- Two ribs stand across the tower of a plasma cleaner and carry the deck under its vacuum chamber.
- Datum: x from the bulkhead's tower side, y back from the rib's front plane, z from the base plate's top.
- Base plate: M4 from below at x 43, 85 and 158, y 10.5.
- Deck: underside z 284; M4 from above at x 14 and 152, y 10.5. Its skirts leave x 3 to 165.5 free, with 3 mm radii in the upper corners.
- Front rib: a panel is screwed on at x 16, z 55 and 215, M4.
- Rear rib: passes air from a fan, bore 116, centred at x 83, z 180, and a 6.35 gas tube at x 71.5, z 31.5. It takes an M4 earth stud at x 154, z 125. On the base plate, a panel's foot begins at y 30.5.
- Load: half of an estimated 20 kg, 98 N. Joints must conduct.
- 160 a year.

Both places get the same piece, which carries the holes for both, so there is one part to cut and stock. It is folded from 2 mm DC01 and zinc plated, because paint would insulate the joints.

A window of 116 × 234 passes the fan's air and the gas tube. It leaves legs 21 and 22 wide. Each carries 98 / 2 = 49 N, while the narrower would buckle at about π² × 210,000 × 14 / 234² = 530 N.

The foot is folded back 20, which takes the screws at y 10.5 and stays clear of the panel's foot behind it. At the top, two tabs 16 wide meet the deck. The web between them stops 6 lower, and the tabs keep out of the radii in the deck's corners, so the deck seats flat.

Seven holes of 5.4 take press-in M4 nuts, as the screws come from outside. A plain 4.5 hole takes the earth stud.

The part in CadQuery (millimetres):

```python
"""Tower rib. Here x is from the cabinet's left wall and z from the bench: 420 and 25 more than in the brief."""

import cadquery as cq

CLEAR = {2: 2.4, 2.5: 2.9, 3: 3.4, 4: 4.5, 5: 5.5, 6: 6.6, 8: 9}  # clearance holes
CLINCH = {3: 4.2, 4: 5.4, 5: 6.4}  # holes for self-clinching nuts
WIDTH = 590
FRAME = 2  # sheet of the frame; inside radii are one thickness
FOOT_H = 19
BASE_T = 6
FLOOR = FOOT_H + BASE_T
HOOD_X = 416
DECK_T = 3
DECK_Z = 312
DECK_SKIRT_Z = 268
UNDER_DECK = DECK_Z - DECK_T
RIB_X, RIB_TAB = (426, 585), 16
RIB_SCREW_X, RIB_TAB_X, RIB_HOLE_Y = (463, 505, 578), (434, 572), 10.5
RIB_FLANGE, RIB_OPENING_AT, RIB_OPENING = 20, (505, 162), (116, 234, 10)  # openings as width, height and corner radius
AXIS_X = (HOOD_X + WIDTH) / 2
BOND_Z = (110, 150, 340)  # heights of the cabinet's earth tabs; the rib's earth stud is level with the second
TOWER_FRONT_SCREWS = [(436, z) for z in (80, 240)]


def fold(end_z, flange_z, t, span):
    """A bent sheet with its web on y = 0, from end_z to the outer face of its flange at flange_z."""
    inner_z = flange_z + (t if end_z > flange_z else -t)
    x = (span[0] + span[1]) / 2
    return (
        cq.Workplane("YZ", origin=(span[0], 0, 0))
        .polyline([(0, end_z), (0, flange_z), (RIB_FLANGE, flange_z),
                   (RIB_FLANGE, inner_z), (t, inner_z), (t, end_z)])
        .close()
        .extrude(span[1] - span[0])
        .edges(cq.selectors.NearestToPointSelector((x, t, inner_z)))
        .fillet(t)
        .edges(cq.selectors.NearestToPointSelector((x, 0, flange_z)))
        .fillet(2 * t)
    )


shoulder = UNDER_DECK - 3 * FRAME
rib = fold(shoulder, FLOOR, FRAME, RIB_X)
for x in (RIB_X[0], 2 * AXIS_X - RIB_X[0] - RIB_TAB):
    rib = rib.union(fold(DECK_SKIRT_Z, UNDER_DECK, FRAME, (x, x + RIB_TAB)))

width, height, radius = RIB_OPENING
opening = (
    cq.Workplane("XY")
    .box(width, 4 * FRAME, height)
    .edges("|Y")
    .fillet(radius)
    .translate((RIB_OPENING_AT[0], 0, RIB_OPENING_AT[1]))
)
rib = rib.cut(opening)

feet = (
    cq.Workplane("XY", origin=(0, 0, FOOT_H))
    .pushPoints([(x, RIB_HOLE_Y) for x in RIB_SCREW_X])
    .circle(CLINCH[4] / 2)
    .extrude(12)
)
deck_screws = (
    cq.Workplane("XY", origin=(0, 0, DECK_Z))
    .pushPoints([(x, RIB_HOLE_Y) for x in RIB_TAB_X])
    .circle(CLINCH[4] / 2)
    .extrude(-12)
)
front_screws = (
    cq.Workplane("XZ")
    .pushPoints(TOWER_FRONT_SCREWS)
    .circle(CLINCH[4] / 2)
    .extrude(2 * FRAME, both=True)
)
stud = (
    cq.Workplane("XZ")
    .center(574, BOND_Z[0 + 1])
    .circle(CLEAR[4] / 2)
    .extrude(2 * FRAME, both=True)
)

result = rib.cut(feet).cut(deck_screws).cut(front_screws).cut(stud)
```
